Four equal legs carry a parts washer's tank 600 mm above a workshop floor that may be uneven, oily and wet. We need 80,000 a year.

Datum: the leg's outer corner at the tank's underside. Both outer faces lean outward by 2 degrees, so that the feet stand wider than the tank's brackets.

- Top: an angle bracket under the tank lies against the inside of both faces. On each face it has M6 screws 20 and 58 mm from the corner, 18 mm down.
- Lower shelf: its skirt lies inside the leg, with one M6 screw per face, 39 mm from the corner and 330 mm down.
- Screw heads, 12 mm across, lie outside.
- Load: the loaded washer weighs 1050 N. On an uneven floor two legs may carry it all, 525 N each.
- The feet must not cut into the floor.

The leg has to join two faces at the top, tie into a shelf halfway and stand on the floor without a separate foot. An angle does all three. At 80,000 a year it is blanked from 1.21 mm DC01, formed by one stroke of a V die, trimmed, pierced and powder-coated.

Each face is 72 mm wide, enough for screws at 20 and 58 mm. Strength is ample: at the shelf's screws 2 x (72 - 7) x 1.21 = 157 mm² carry 525 N, or 3.3 MPa. Stiffness matters more, as wide thin faces flex. Two ribs, 520 mm long and 1.5 mm high, therefore run down each face, and leave a flat between them for the shelf's screw head.

At the floor each face turns inward as a foot 14 mm wide and 52 mm long, so no cut edge bears on the floor. The top stops 1 mm below the tank, so it can't cut the coat.

CAD program (FreeCAD, mm):

```python
"""Leg."""

import FreeCAD as App
import Part
from FreeCAD import Vector
from math import cos, radians, tan

G18 = 1.21
EMBOSS_SLOPE = 30
M6_HOLE = 7
LEG_H = 600
LEG_W = 72
SPLAY = 2
LEAN = tan(radians(SPLAY))
LEG_T = G18 / cos(radians(SPLAY))
LEG_TOP, LEG_END = 1, LEG_H - 2.7  # below the tank
FOOT_W, FOOT_FROM, FOOT_TO, FOOT_R = 14, 18, 70, 4
RIBS, RIB_L, RIB_W, RIB_H, RIB_DROP = (20, 58), 520, 7, 1.5, 310
SHELF_Z = 282
TOP_BOLTS = [(along, 18) for along in RIBS]  # from the leg's corner, below the tank
SHELF_BOLT = (sum(RIBS) / 2, LEG_H - SHELF_Z + 12)
DIAGONAL = Vector(1, -1, 0)


def section(points, t):
    """Folded sheet of thickness t about a centre line."""
    start, corner, end = points
    radius = 1.5 * t
    d1, d2 = (corner - start).normalize(), (end - corner).normalize()
    half_turn = d1.getAngle(d2) / 2
    centre = corner + (d2 - d1).normalize() * (radius / cos(half_turn))
    reach = radius * tan(half_turn)
    # directions from the bend's centre to its start, middle and end
    n1 = (corner - d1 * reach - centre).normalize()
    mid = (corner - centre).normalize()
    n2 = (corner + d2 * reach - centre).normalize()

    def side(out):
        bend = [centre + n * (radius + out) for n in (n1, mid, n2)]
        return [start + n1 * out] + bend + [end + n2 * out]

    a1, b1, c1, d1, e1 = side(t / 2)
    a2, b2, c2, d2, e2 = side(-t / 2)
    return Part.Face(Part.Wire([
        Part.makeLine(a1, b1),
        Part.Arc(b1, c1, d1).toShape(),
        Part.makeLine(d1, e1),
        Part.makeLine(e1, e2),
        Part.makeLine(e2, d2),
        Part.Arc(d2, c2, b2).toShape(),
        Part.makeLine(b2, a2),
        Part.makeLine(a2, a1),
    ]))


def pad(length, width, corner, height):
    """A flat top of these sizes on sloping walls."""
    wires = []
    for z, out in ((0, height / tan(radians(EMBOSS_SLOPE))), (height, 0)):
        x, y, r = length / 2 - corner, width / 2 - corner, corner + out
        arcs = [
            Part.makeCircle(r, Vector(cx, cy, z), Vector(0, 0, 1), angle, angle + 90)
            for cx, cy, angle in ((x, y, 0), (-x, y, 90), (-x, -y, 180), (x, -y, 270))
        ]
        edges = []
        for arc, following in zip(arcs, arcs[1:] + arcs[:1]):
            edges.append(arc)
            edges.append(Part.makeLine(arc.valueAt(arc.LastParameter), following.valueAt(following.FirstParameter)))
        wires.append(Part.Wire(edges))
    return Part.makeLoft(wires, True, True)


def pierce(shape, places, d, depth=8):
    drill = Part.makeCylinder(d / 2, depth, Vector(0, 0, -depth / 2))
    return shape.cut([drill.transformed(place.toMatrix()) for place in places])


def on_leg(along, drop):
    """A place on each of a leg's two outer faces: z points out, x up the leg."""
    u, v, up = along - drop * LEAN, -drop * LEAN, Vector(LEAN, LEAN, 1)
    return [
        App.Placement(origin, App.Rotation(up, out.cross(up), out, "ZXY"))
        for origin, out in (
            (Vector(u, v, -drop), Vector(0, -1, LEAN)),
            (Vector(v, u, -drop), Vector(-1, 0, LEAN)),
        )
    ]


TOP_PLACES = [face for bolt in TOP_BOLTS for face in on_leg(*bolt)]
SHELF_PLACES = on_leg(*SHELF_BOLT)


def ribs(inset):
    rib = pad(RIB_L, RIB_W, RIB_W / 2 - 0.5, RIB_H)
    rib.translate(Vector(0, 0, -inset))
    return [rib.transformed(face.toMatrix()) for along in RIBS for face in on_leg(along, RIB_DROP)]


h, toe = LEG_T / 2, -LEG_H * LEAN

# leg, its long edges cut to a point
angle = section([Vector(2 * LEG_W, h, 0), Vector(h, h, 0), Vector(h, 2 * LEG_W, 0)], LEG_T)
limits = Part.Face(Part.makePolygon([
    Vector(LEG_W + h, h, 0),
    Vector(h, LEG_W + h, 0),
    Vector(-LEG_W - h, -h, 0),
    Vector(-h, -LEG_W - h, 0),
    Vector(LEG_W + h, h, 0),
]))
profile = angle.common(limits).Faces[0]
down = Vector(-LEAN, -LEAN, -1)
leg = profile.translated(down * LEG_TOP).extrude(down * (LEG_END - LEG_TOP))

# feet
x = toe + FOOT_FROM
points = [Vector(x, h + z * LEAN, z) for z in (10 - LEG_H, G18 / 2 - LEG_H)]
points.append(Vector(x, toe + FOOT_W, G18 / 2 - LEG_H))
foot = section(points, G18).extrude(Vector(FOOT_TO - FOOT_FROM, 0, 0))
corners = [e for e in foot.Edges if e.CenterOfMass.y > toe + FOOT_W - 0.01 and e.Length < 2 * G18]
foot = foot.makeFillet(FOOT_R, corners)

leg = leg.fuse([foot, foot.mirror(Vector(0, 0, 0), DIAGONAL)]).removeSplitter()
leg = leg.fuse(ribs(0)).removeSplitter()
leg = leg.cut(ribs(G18))
leg = pierce(leg, TOP_PLACES + SHELF_PLACES, M6_HOLE)

result = leg
Part.show(result)
```
